A steel piston in an air-driven rotary table must not touch its aluminium bore. Two guide rings on each piston keep them apart.

What the ring has to do:
- Sit in a groove with an 18 mm floor, 2.7 mm wide.
- Get there over the piston's 20.4 mm end, without tools that could scratch it.
- Run in a 21 mm anodised bore, greased once for life, at up to 71 mm/s over a 29.8 mm stroke.
- Carry about 100 N sideways in normal work, and about 200 N for an instant when the table is stopped hard.
- Leave the sealing to a separate seal.

The yearly need is 8,000 pieces.

Acetal slides well on anodised aluminium with little grease, and at 8,000 a year a small injection mould suits it. The gate is in an end face, opposite the split, so it marks neither the sliding surface nor the split.

The ring is 18 mm inside and 20.8 mm outside. That leaves 0.1 mm a side in the bore, while the steel stays about 0.2 mm away. At 2.5 mm wide it has 0.2 mm of play in its groove.

A 1.2 mm split lets it spring over the piston's end. Opening a 1.4 mm wall from 18 to 20.4 mm inside strains it by about 0.8% on average and up to twice that opposite the split, which acetal recovers from. The split also lets air past, which is fine, as the ring doesn't seal.

In the hard stop, 200 N over 2.5 x 20.8 mm is under 4 MPa.

The model, in FreeCAD:

```python
"""Wear ring."""

import FreeCAD as App
import Part
from FreeCAD import Vector

BORE_D = 21
WEAR_GROOVE_D = 18
WEAR_D, WEAR_WIDTH, WEAR_SPLIT = BORE_D - 0.2, 2.5, 1.2

base = Vector(0, 0, -WEAR_WIDTH / 2)
ring = Part.makeCylinder(WEAR_D / 2, WEAR_WIDTH, base)
ring = ring.cut(Part.makeCylinder(WEAR_GROOVE_D / 2, WEAR_WIDTH, base))
split = Part.makeBox(WEAR_D, WEAR_SPLIT, WEAR_WIDTH, Vector(0, -WEAR_SPLIT / 2, -WEAR_WIDTH / 2))
ring = ring.cut(split)

result = ring
Part.show(result)
```
